- Grip of a hand fret saw, pulled and pushed along its axis by teenagers and adults.
- Size for the hand: 25 to 35 mm at its thickest, at least 90 mm to hold.
- Datum: the inside of the end wall of a steel ferrule that caps the front; distances run back from it. Ferrule bore 17 mm, depth 10.5 mm; the last 1.4 mm of its rim is rolled inwards by 0.4 mm after fitting.
- A hardened steel tang, 2 mm thick, enters on the axis to 39.5 mm. It is 9 mm wide, with barbs 9.0, 8.8 and 8.6 mm across, the narrowest going in first. To 10 mm it has a rib 6 mm wide that reaches 2.5 mm from the tang's mid-plane.
- A 2.5 × 20 mm nail crosses the tang's face at 31.5 mm, through a 2.6 mm hole in it.
- Loads: 60 N along the axis, 20 N sideways at mid-grip, 0.5 N m of twist.
- Damp hands, indoors. Yearly need: 30,000.

Beech with its grain along the axis turns cleanly and holds barbs well. The handle is turned and drilled from dowel, broached, and lacquered against damp.

The grip is 101 mm long and swells to 29.4 mm, with smooth blends and a narrower end. In front, a spigot of 17.1 mm presses into the 17 mm ferrule. A groove 2 mm wide at the shoulder receives the rolled rim.

A 6.5 mm bore, 44 mm deep, clears the tang's rib. Across it runs a slot 8.4 × 1.9 mm and 40 mm deep, just longer than the tang. The slot is 0.1 mm tight on the tang's faces, which resists twist, and the barbs bite 0.1 to 0.3 mm a side. Broaching it first saves the wood from being split by a 9 mm blade of steel.

The nail's 2 mm pilot starts at one side and stops inside the wood, so no point comes through to the hand. How the joint lasts under sideways load is to be tested.

CAD program (CadQuery, mm):

```python
"""Handle.

x runs back along the axis from the shoulder, which lies 11 mm behind the brief's datum.
Lengths "from the rear bolt" start at the saw's rear clamp bolt, 13.5 mm in front of that datum.
"""

import cadquery as cq

TIP = 7  # tang's lower edge below the rear bolt
HANDLE_DROP = 2.5  # handle's axis below the bolt
SHANK_W = 2 * (TIP - HANDLE_DROP)
TANG_T = 2
FERRULE_AT = 13  # from the rear bolt
FERRULE_D = 18
FERRULE_L = 11
FERRULE_GAP = 0.5
FERRULE_T = 0.5
RIM_IN = 0.4
HANDLE_L, HANDLE_D = 101, 30
GRIP = [(0, 21.5, 1.5), (26, 23.5, 200), (61, HANDLE_D, 70), (94, 24, 15), (HANDLE_L, 17.5, 3)]
SPIGOT_D, SPIGOT_L, SPIGOT_CHAMFER = FERRULE_D - 2 * FERRULE_T + 0.1, FERRULE_L - FERRULE_T + FERRULE_GAP, 1
GROOVE_D, GROOVE_W = FERRULE_D - 2 * (FERRULE_T + RIM_IN), 2
BORE_D, BORE_L = 6.5, 44  # clears the tang's rib
SLOT_W, SLOT_T, SLOT_L = SHANK_W - 0.6, TANG_T - 0.1, 40  # tight on the tang's faces; its barbs bite up to 0.3 a side
SHOULDER_AT = FERRULE_AT + FERRULE_L + FERRULE_GAP
NAIL_AT, NAIL_TOP = 45, 11.4  # from the rear bolt, and from the handle's axis
PILOT_D = 2
PILOT_L = 19.5


def rounded(corners):
    """A face through corners (x, y, radius)."""
    points = [c[:2] for c in corners]
    face = cq.Sketch().polygon([*points, points[0]])
    for x, y, radius in corners:
        if radius:
            face = face.reset().vertices(cq.selectors.NearestToPointSelector((x, y, 0))).fillet(radius)
    return face.reset()


def handle_section():
    """Half section: x along the axis from the shoulder, y the radius."""
    spigot = SPIGOT_D / 2
    return rounded([(-SPIGOT_L, 0, 0), (HANDLE_L, 0, 0), *[(x, d / 2, r) for x, d, r in GRIP[::-1]], (0, spigot, 0),
                    (SPIGOT_CHAMFER - SPIGOT_L, spigot, 0), (-SPIGOT_L, spigot - SPIGOT_CHAMFER, 0)])


spigot_end = cq.Workplane("YZ", origin=(-SPIGOT_L, 0, 0))
bore = spigot_end.circle(BORE_D / 2).extrude(BORE_L)
slot = spigot_end.rect(SLOT_T, SLOT_W).extrude(SLOT_L)

# groove for the ferrule's rim
groove = cq.Workplane("YZ").circle(FERRULE_D / 2).circle(GROOVE_D / 2).extrude(-GROOVE_W)

# pilot for the nail, from the +Y side
pilot = (
    cq.Workplane("XZ", origin=(NAIL_AT - SHOULDER_AT, NAIL_TOP, 0))
    .circle(PILOT_D / 2)
    .extrude(PILOT_L, both=True)
)

handle = (
    cq.Workplane("XY")
    .placeSketch(handle_section())
    .revolve(360, (0, 0, 0), (1, 0, 0))
    .cut(bore)
    .cut(slot)
    .cut(groove)
    .cut(pilot)
)

result = handle
```
